- One of two pins on which a steering column's housing tilts, 1° up and 6.75° down, inside a carriage.
- Distances are outward from the column's middle.
- Carriage: a pressed-in plain bush, bore 12, length 7, outer flange 20 across. The flange's outer face is at 38.2.
- Housing, die-cast aluminium: a 12 mm bore with its floor at 28 and its mouth at about 30.6. Behind it the metal is solid in to 18, with an M8 thread starting at 26.5.
- Nothing else stands nearer than 47, where the main bracket's rails run. The screw goes in, and comes out, with the carriage out of that bracket.
- Load: about 1.3 kN across the pin nearer the height screw, which stands 45.5 to one side, with 600 N up or down on the wheel; 0.6 kN pulling along it with 300 N sideways; 1.75 kN across it in a crash.
- It must come out for service.
- Needed: 50,000 a year.

A shoulder screw makes the pivot and its fastening in one piece, driven from outside. It is headed from 23MnB4, thread-rolled and hardened, and the shoulder is then ground to 11.96 mm, which leaves 0.04 mm in the bush.

The shoulder bottoms on the housing's floor, so tightening does not squeeze the joint. Its length, 38.2 + 0.02 − 28 = 10.22 mm, keeps the head just off the bush's flange. It also sits about 2.6 mm deep in the housing's bore, which takes the cross load and spares the thread. In a crash the bush sees 1,750 / (12 × 7) = 21 MPa.

The M8 shank is 10.5 mm long and fills the 8.5 mm of aluminium thread, a little over one diameter. The 18 mm head covers most of the flange and holds the carriage's cheek in place. A T40 socket drives it. A patch of locking adhesive on its thread keeps the screw from working loose while the housing tilts; it needs a fresh one whenever it has been out.

CAD program (OpenSCAD, mm):

```openscad
// Pivot screw. z = 0 is the floor of the housing's bore, 28 mm from the column's middle, and z points outward.

$fn = 96;
eps = 0.01;

PITCH = 1.25;  // M8
BUSH = [12, 14, 7, 20, 1];  // bore, outside, length, flange and its thickness
BUSH_SEAT = 37.2;
PIVOT_SEAT = 28;  // the floor of the bore that centres a pivot screw's shoulder
SHOULDER_D = BUSH[0] - 0.04;

// A round body about z from [radius, z] corners.
module spun(points) {
    rotate_extrude() polygon(points);
}

module six_lobe(d, z0, depth) {
    translate([0, 0, z0])
        linear_extrude(depth)
            difference() {
                circle(d = d);
                for (a = [0:60:300])
                    rotate(a) translate([0.54 * d, 0]) circle(r = 0.18 * d);
            }
}

// A shank with a rolled thread, from under the shoulder at z = 0 to its tip.
function rolled(d, length) =
    let (neck = (d - 0.65 * PITCH) / 2, end = 0.6 * PITCH)
    [
        [neck, 0], [neck, -PITCH], [d / 2, -PITCH],
        [d / 2, end - length], [d / 2 - end, -length], [0, -length]
    ];

PIVOT_SHOULDER = BUSH_SEAT + BUSH[4] + 0.02 - PIVOT_SEAT;
PIVOT_HEAD = [18, 4.5];  // diameter, height
PIVOT_SHANK = 10.5;
PIVOT_SOCKET = [6.7, 3.5];  // diameter, depth
HEAD_FILLET = 1;

top = PIVOT_SHOULDER + PIVOT_HEAD[1];
socket = PIVOT_SOCKET[0];
depth = PIVOT_SOCKET[1];

function pivot_outline() =
    let (head = PIVOT_HEAD[0] / 2, shoulder = SHOULDER_D / 2, r = HEAD_FILLET)
    [
        [0, top],
        for (i = [0:24])
            let (a = 90 - i * 90 / 24)
            [head - r + r * cos(a), top - r + r * sin(a)],
        [head, PIVOT_SHOULDER], [shoulder, PIVOT_SHOULDER], [shoulder, 0]
    ];

difference() {
    spun(concat(pivot_outline(), rolled(8, PIVOT_SHANK)));
    six_lobe(socket, top - depth, depth + eps);
}
```
